This tray carries a small sailing boat's radio gear above the bilge, on three cross frames 2 mm thick with upright tabs 8 mm wide. Their aft faces stand at x = 87 (tab at y = -22), 203 (-28 and 14) and 276 mm (-30 and 14); x runs forward from the transom and y to port. It holds:
- a standard servo, case 40 x 20 centred at (244, 14), screws at x = 220 and 268, y = 9 and 19, stalling at 1.0 N m; a plywood pad 7.4 x 22 and 3 mm thick is glued under the tray at each pair of screws
- a micro servo, case 23 x 12 centred at (152.5, 1.5), screws at x = 138.5 and 166.5 in 6 mm nylon risers glued onto the tray, its lead leaving the aft end below the tray
- a 45 x 42 pack centred at (246, -19.2), under a 10 mm strap, with a 2 mm fence to starboard
- a 30 x 20 receiver at (115, -23) and a 20 x 10 socket at (248, 32)

Plugs 7.8 x 2.5 mm must pass through it, spilt water must not harm it, and 60 are needed a year.

Everything here is a flat outline with holes, so I laser-cut it from 2 mm plywood and varnish it outside the glue faces. The outline follows the gear, 199 mm long and 82 across, with 4 mm corners.

Five slots of 2.3 x 8.3 mm drop over tabs on the frames, which place the tray without a jig. The standard servo gets a 40.5 x 20.5 opening with a notch aft for its lead. The stall torque alone puts 1,000 / (2 x 49) = 10 N on each of its four screws, which bite in 5 mm of plywood, tray and pad together. The micro servo's bay is open to port, so that it slides in with its lead already under the tray.

Two slots of 3 x 12 mm take the strap, and one of 16.3 x 2.3 the fence's foot. A 13 mm hole lets the plugs through. Two windows save weight; the one under the pack is 36 x 30 mm, so the pack still rests on a rim all round.

The part in build123d (millimetres):

```python
"""Radio tray."""

from build123d import *

PLY, FRAME_T, TAB_W, TAB_PLAY = 3, 2, 8, 0.3  # width of the strap's slots; thickness of frames and tray; tabs and their play
FLOORS = {"stern": (87, (-22,)), "aft": (203, (-28, 14)), "fore": (276, (-30, 14))}  # x, and the tabs for the tray
CORNER_R = 4
TRAY_PLAN = [(83, -15), (83, -29), (140, -29), (150, -35), (207, -35), (222, -45), (270, -45), (282, -37), (282, 21), (260, 37), (236, 37), (214, 24), (199, 22), (174, 7), (134, 7), (126, -15)]
TRAY_WINDOWS = [((187, -11), (22, 34)), ((246, -18), (36, 30))]  # middle and size
PILOT_D = 1.6
TILLER_R = 15.5
HORN_R = 14
SAIL_SERVO, SAIL_LUGS = (234, 14), [(x, y) for x in (-14, 34) for y in (-5, 5)]  # mates with a standard servo, holes at 48 x 10
RUDDER_SERVO = (158, TILLER_R - HORN_R)
RUDDER_LUGS = [(-19.5, 0), (8.5, 0)]
SAIL_CASE, RUDDER_CASE, CASE_PLAY = (10, 40, 20), (-5.5, 23, 12), 0.5  # middle ahead of the shaft, length, width
LEAD_NOTCH = (3, 5)
PACK = (246, -19.2)
PACK_SIZE = (45, 42, 11)
STRAP_W = 10
LEAD_HOLE = (160, -21)
LEAD_HOLE_D = 13
SAIL_SCREWS = [(SAIL_SERVO[0] + x, SAIL_SERVO[1] + y) for x, y in SAIL_LUGS]
RUDDER_SCREWS = [(RUDDER_SERVO[0] + x, RUDDER_SERVO[1] + y) for x, y in RUDDER_LUGS]
FENCE_Y = PACK[1] - PACK_SIZE[1] / 2 - TAB_PLAY - FRAME_T / 2  # the servo's case stops the pack to port, and the strap fore and aft

with BuildPart() as part:
    with BuildSketch() as plan:
        Polygon(*TRAY_PLAN, align=None)
        fillet(plan.vertices(), CORNER_R)
        middle, length, width = SAIL_CASE
        with Locations((SAIL_SERVO[0] + middle, SAIL_SERVO[1])):
            Rectangle(length + CASE_PLAY, width + CASE_PLAY, mode=Mode.SUBTRACT)
        with Locations((SAIL_SERVO[0] + middle - (length + CASE_PLAY) / 2, SAIL_SERVO[1])):
            RectangleRounded(2 * LEAD_NOTCH[0], LEAD_NOTCH[1], 1, mode=Mode.SUBTRACT)
        middle, length, width = RUDDER_CASE
        with Locations((RUDDER_SERVO[0] + middle, RUDDER_SERVO[1] + width / 2)):  # open to port: the servo slides in with its lead under the tray
            Rectangle(length + CASE_PLAY, 2 * width + CASE_PLAY, mode=Mode.SUBTRACT)
        with Locations(*[(x + FRAME_T / 2, y) for x, tabs in FLOORS.values() for y in tabs]):
            Rectangle(FRAME_T + TAB_PLAY, TAB_W + TAB_PLAY, mode=Mode.SUBTRACT)
        with Locations((PACK[0], FENCE_Y)):
            Rectangle(2 * TAB_W + TAB_PLAY, FRAME_T + TAB_PLAY, mode=Mode.SUBTRACT)
        with Locations(*[(PACK[0] + side * (PACK_SIZE[0] / 2 + 1), PACK[1]) for side in (-1, 1)]):
            Rectangle(PLY, STRAP_W + 2, mode=Mode.SUBTRACT)
        with Locations(LEAD_HOLE):
            Circle(LEAD_HOLE_D / 2, mode=Mode.SUBTRACT)
        for middle, size in TRAY_WINDOWS:
            with Locations(middle):
                RectangleRounded(*size, CORNER_R, mode=Mode.SUBTRACT)
        with Locations(*SAIL_SCREWS, *RUDDER_SCREWS):
            Circle(PILOT_D / 2, mode=Mode.SUBTRACT)
    extrude(amount=FRAME_T)

result = part.part
```
